A square ram, 200 by 200 mm, rises through the floor of a stainless drip pan. Please design the upstand that keeps the pan's water away from the ram and carries the foot of a rubber bellows.

Datum: the upper face of the pan's floor, on the ram's axis. The floor is 1.5 mm sheet in 304 with a 212 mm square opening. The pan's rim is 35.5 mm high, and water that stands level with it must not run down the ram. The bellows' foot flange is 280 mm square with a 224 mm opening. It has eight holes for M6, at the corners and side middles of a 260 mm square. At its lowest, the table above the bellows is 98.5 mm over the floor, and bellows, flanges and gasket need 56 mm of that. The bellows puts no real load on it. Gritty, water-based coolant runs over everything. 30 a year.

Height decides this part. It must stand above the 35.5 mm rim, and the bellows leaves 98.5 − 56 = 42.5 mm. Plate 40 mm thick fits between: 4.5 mm over the rim, with 2.5 mm to spare under the bellows.

I cut it by plasma from 304 plate as one closed square ring. It welds to the pan with the same metal, resists the coolant, and has no corner joints to leak. The outside is 280 mm with 10 mm corners, to match the bellows' flange. The opening is 224 mm, 12 mm clear of the ram on each side, so a rough plasma edge does no harm there.

That leaves a wall 28 mm wide, enough for eight blind M6 threads straight into the top face, 14 mm deep. Being blind, they give water no way through. The holes at the side middles press the gasket between the corners too.

The model, in FreeCAD:

```python
"""Pan collar."""

import math
import FreeCAD as App
import Part
from FreeCAD import Vector

SIDES = {-1: "left", 1: "right"}
RAM = 200
COLLAR = 280
COLLAR_T = 40
BELLOWS_SCREWS = 260
PITCH = {3: 0.5, 4: 0.7, 5: 0.8, 6: 1, 8: 1.25, 10: 1.5, 12: 1.75, 16: 2, 24: 3, 30: 3.5}


def polar(r, angle):
    return r * math.cos(math.radians(angle)), r * math.sin(math.radians(angle))


def circle_of(pcd, count, start=0):
    return [polar(pcd / 2, start + 360 * k / count) for k in range(count)]


def corners(wide, high=None):
    return [(u * wide / 2, v * (high or wide) / 2) for u in SIDES for v in SIDES]


def core_hole(d, pitch):
    return round(d - pitch, 1)


def drills(points, z0, *steps):
    """The shapes of stepped holes. Each step is a diameter and the height at which it ends."""
    shapes = []
    for u, v in points:
        cylinders = [Part.makeCylinder(d / 2, abs(z1 - z0), Vector(u, v, min(z0, z1))) for d, z1 in steps]
        shapes.append(cylinders[0].multiFuse(cylinders[1:]).removeSplitter())
    return shapes


def tap_steps(d, z0, z1, pitch=None):
    """A blind tapped hole from the face z0, drilled three pitches deeper than its thread."""
    pitch = pitch or PITCH[d]
    return z0, (d, z1), (core_hole(d, pitch), z1 + math.copysign(3 * pitch, z1 - z0))


def taps(points, d, z0, z1, pitch=None):
    return drills(points, *tap_steps(d, z0, z1, pitch))


def oblong(wide, high, r, thick):
    box = Part.makeBox(wide, high, thick, Vector(-wide / 2, -high / 2, 0))
    return box.makeFillet(r, [e for e in box.Edges if e.BoundBox.ZLength > thick / 2])


COLLAR_SCREWS = corners(BELLOWS_SCREWS) + circle_of(BELLOWS_SCREWS, 4)


def collar_ring(thick):
    return oblong(COLLAR, COLLAR, 10, thick).cut(oblong(RAM + 24, RAM + 24, 15, thick))


collar = collar_ring(COLLAR_T)
collar = collar.cut(taps(COLLAR_SCREWS, 6, COLLAR_T, COLLAR_T - 14))

result = collar.removeSplitter()
Part.show(result)
```
